- The hidden load path in a thin robot arm, 2,000 a year: it joins two plastic mouldings to the shoulder's hub.
- Datum: shoulder axis; x runs down the arm, heights from the arm's inner face.
- Hub: flat face about 23 mm across at height 2.7, a central 8 mm pin, three M3 threads on an 18 mm circle at 0°, 120° and 240°.
- Mouldings: a 2.9 mm screw at x 60, and a 6.2 mm boss that passes through at x 175. The boss stands on a 10.5 mm seat at height 2.7, which presses on the spine when the tip is pulled outward.
- Free room: heights 2.6 to 9; half width 32 at the hub and 27 at x 175.
- Someone may pull the arm's tip outward with 40 N at x 314. It shouldn't take a set, even if they pull harder.

Height is scarce, so the spine is a flat blade, 4 mm thick, cut by laser and tumbled. It needs no bend.

The pull bends it most at the screw hole at x 60. There 40 × 254 = 10.2 N·m meets a section of 35.8 by 4 mm, which makes 106 MPa. Soft 5052 sheet would have less than twofold reserve; 7075-T6 has more than fourfold, which covers a harder tug.

The blade tapers from a 24 mm radius round the hub to 11 mm round the boss, as the bending falls off toward the tip. It ends at x 186, just past the boss, since the closed mouldings can carry the rest.

An 8.4 mm hole centres it on the hub's pin, and three screws take the torque. The 6.6 mm eye leaves the boss 0.15 to 0.2 mm all round, so the mouldings are located sideways without being forced.

The model, in build123d:

```python
"""Arm spine; z = 0 is its underside, which lies on the hub at height 2.7 in the arm."""

import math
from build123d import *

CLEAR = {2.9: 3.2, 3: 3.4, 3.5: 3.9, 4: 4.5, 4.2: 4.5, 5: 5.5, 6: 6.6, 8: 8.4}
CUT_PLAY = 0.4  # of a pilot or pivot in a laser-cut hole
PLATE = 4
ARM_SCREWS, SPINE_SCREW = [(175, 0), (290, 0)], (60, 0)
SPINE = 4
SPINE_R = (24, 11)
HUB_PCD = 18
CUT = Mode.SUBTRACT
XY = Plane.XY
ORIGIN = [(0, 0)]


def sin(degrees):
    return math.sin(math.radians(degrees))


def cos(degrees):
    return math.cos(math.radians(degrees))


def tan(degrees):
    return math.tan(math.radians(degrees))


def polar(r, angles, centre=(0, 0)):
    return [(centre[0] + r * cos(a), centre[1] + r * sin(a)) for a in angles]


def rods(d, start, end, at=ORIGIN, plane=XY, draft=0.0):
    """Round bodies square to a plane, d across at start, which grow by their draft toward end."""
    length, way = abs(end - start), plane.z_dir * math.copysign(1, end - start)
    feet = [Plane(plane.from_local_coords((x, y, start)), x_dir=plane.x_dir, z_dir=way) for x, y in at]
    return [Solid.make_cone(d / 2, d / 2 + length * tan(draft), length, f) if draft else Solid.make_cylinder(d / 2, length, f) for f in feet]


def bore(*sizes, **how):
    add(rods(*sizes, **how), mode=CUT)


def holes(d, at, plane=XY, t=PLATE):
    bore(d, -0.5, t + 0.5, at, plane)


HUB_BOLTS = polar(HUB_PCD / 2, (0, 120, 240))

(root, tip), eye = SPINE_R, ARM_SCREWS[0]
lean = math.degrees(math.asin((root - tip) / eye[0]))
(a, b, c), (d, e, f) = polar(root, (90 - lean, 180, lean - 90)), polar(tip, (lean - 90, 0, 90 - lean), eye)
with BuildPart() as part:
    with BuildSketch():
        with BuildLine():
            ThreePointArc(a, b, c)
            Line(c, d)
            ThreePointArc(d, e, f)
            Line(f, a)
        make_face()
    extrude(amount=SPINE)
    holes(8 + CUT_PLAY, ORIGIN)
    holes(CLEAR[3], [*HUB_BOLTS, SPINE_SCREW])
    holes(CLEAR[6], [eye])

result = part.part
```
